A customer's servo motor drives an electric cylinder through a jaw coupling, and this housing must hold the motor in line and enclose the coupling under 3.8 N m. Distances run rearward from the cylinder's bearing block, which is 61 mm square and has a 43.95 mm pilot 4 mm long, four M4 threads on 30 x 51 mm and a 3 mm dowel at y 26. The coupling is 40 mm across and lies from 11.5 to 61.5 mm; its clamp screws, at 17.5 mm (y 13) and 55.5 mm (y -13), must be reached from the -x side through openings that M10 x 1 plugs close. The motor has a 50 mm pilot 3 mm long, four M5 screws on a 70 mm circle and a 30 mm shaft, which the rearmost 17 mm of the coupling must grip. Dust must stay out. 500 a year.

The motor's 30 mm shaft has to reach through the coupling's rear hub, whose front edge is at 44.5 mm, so the motor face can be at most 74.5 mm back. I set the length at 72 mm.

The body is 61 mm square to match the block, milled and bored from 6061-T6 bar and black anodised. One 44 mm bore runs right through: it takes the block's pilot and leaves 2 mm round the coupling. At the motor end a 50.02 mm recess, 4 mm deep, centres the motor, with M5 threads 13 mm deep round it.

The screws to the block go in from the motor face. Their heads sit 40 mm down, so 40 mm screws reach 8 mm into the block, and the motor then covers them.

Two cross holes line up with the clamp screws. Each is threaded M10 x 1 for 8 mm, then continues at 9 mm into the bore for the hexagon key.

CAD program (FreeCAD, mm):

```python
"""Coupling housing. z = 0 is the motor face and z = 72 the bearing block's, so a distance from the block is 72 - z."""

import FreeCAD as App
import Part
from FreeCAD import Vector

EDGE = 0.4  # broken edges
FRAME = 61
CORNER_CHAMFER = 3
M4_CLEAR, M4_HEAD = 4.5, 7.5  # clearance hole, counterbore
M5_D, M5_CORE = 5, 4.2  # thread, tap drill
M10_FINE_D, M10_FINE_CORE = 10, 9
DRILL_PAST = 3  # a tap drill goes so far beyond the thread
DOWEL_DEPTH = 5
DOWEL_SLIP_D = 3.02
DOWEL_DRILL_D, DOWEL_DRILL_DEPTH = 2.8, 6
PILOT_BORE = 44
REAR_DOWEL_AT = (0, 26)
MOTOR_SQUARE = 49.5
HOUSING_HEIGHT = 72
HOUSING_SCREWS, HOUSING_GRIP = (30, 51), 32
HOUSING_PILOT_D, HOUSING_PILOT, M5_THREAD = 50.02, 4, 13
ACCESS_OFFSET, ACCESS_LOW, ACCESS_HIGH, ACCESS_THREAD, ACCESS_DEPTH = 13, 16.5, 54.5, 8, 20
UP, DOWN, INWARD = Vector(0, 0, 1), Vector(0, 0, -1), Vector(1, 0, 0)  # drilling directions


def grid(x, y):
    return [(i * x / 2, j * y / 2) for i, j in ((1, 1), (-1, 1), (-1, -1), (1, -1))]


MOTOR_HOLES = grid(MOTOR_SQUARE, MOTOR_SQUARE)
ACCESS_HOLES = [(ACCESS_OFFSET, ACCESS_HIGH), (-ACCESS_OFFSET, ACCESS_LOW)]


def block_outline(x, y, corner=CORNER_CHAMFER):
    a, b = x / 2, y / 2
    points = [
        (a, b - corner), (a - corner, b), (corner - a, b), (-a, b - corner),
        (-a, corner - b), (corner - a, -b), (a - corner, -b), (a, corner - b),
    ]
    points = [Vector(px, py, 0) for px, py in points]
    return Part.Face(Part.makePolygon(points + points[:1]))


def end_edges(part):
    return [e for e in part.Edges if e.BoundBox.ZLength < 1e-3]


def rims(part, *circles):
    """The round edges about the z axis that have these (diameter, z)."""
    round_edges = [e for e in part.Edges if isinstance(e.Curve, Part.Circle)]
    return [
        e for e in round_edges for d, z in circles
        if abs(2 * e.Curve.Radius - d) < 1e-3 and (e.Curve.Center - Vector(0, 0, z)).Length < 1e-3
    ]


def blind(d, depth, at, direction):
    return Part.makeCylinder(d / 2, depth, at, direction)


part = block_outline(FRAME, FRAME).extrude(Vector(0, 0, HOUSING_HEIGHT))
part = part.makeChamfer(EDGE, end_edges(part))
part = part.cut(blind(PILOT_BORE, HOUSING_HEIGHT, Vector(0, 0, 0), UP))

# takes a 60 mm servo motor
part = part.cut(blind(HOUSING_PILOT_D, HOUSING_PILOT, Vector(0, 0, 0), UP))
for x, y in MOTOR_HOLES:
    part = part.cut(blind(M5_D, M5_THREAD, Vector(x, y, 0), UP))
    part = part.cut(blind(M5_CORE, M5_THREAD + DRILL_PAST, Vector(x, y, 0), UP))
for x, y in grid(*HOUSING_SCREWS):
    part = part.cut(blind(M4_CLEAR, HOUSING_HEIGHT, Vector(x, y, 0), UP))
    part = part.cut(blind(M4_HEAD, HOUSING_HEIGHT - HOUSING_GRIP, Vector(x, y, 0), UP))
part = part.makeChamfer(EDGE, rims(part, (PILOT_BORE, HOUSING_HEIGHT), (HOUSING_PILOT_D, 0)))

rear_dowel = Vector(*REAR_DOWEL_AT, HOUSING_HEIGHT)
part = part.cut(blind(DOWEL_SLIP_D, DOWEL_DEPTH, rear_dowel, DOWN))
part = part.cut(blind(DOWEL_DRILL_D, DOWEL_DRILL_DEPTH, rear_dowel, DOWN))

for y, z in ACCESS_HOLES:
    part = part.cut(blind(M10_FINE_D, ACCESS_THREAD, Vector(-FRAME / 2, y, z), INWARD))
    part = part.cut(blind(M10_FINE_CORE, ACCESS_DEPTH, Vector(-FRAME / 2, y, z), INWARD))

result = part.removeSplitter()
Part.show(result)
```
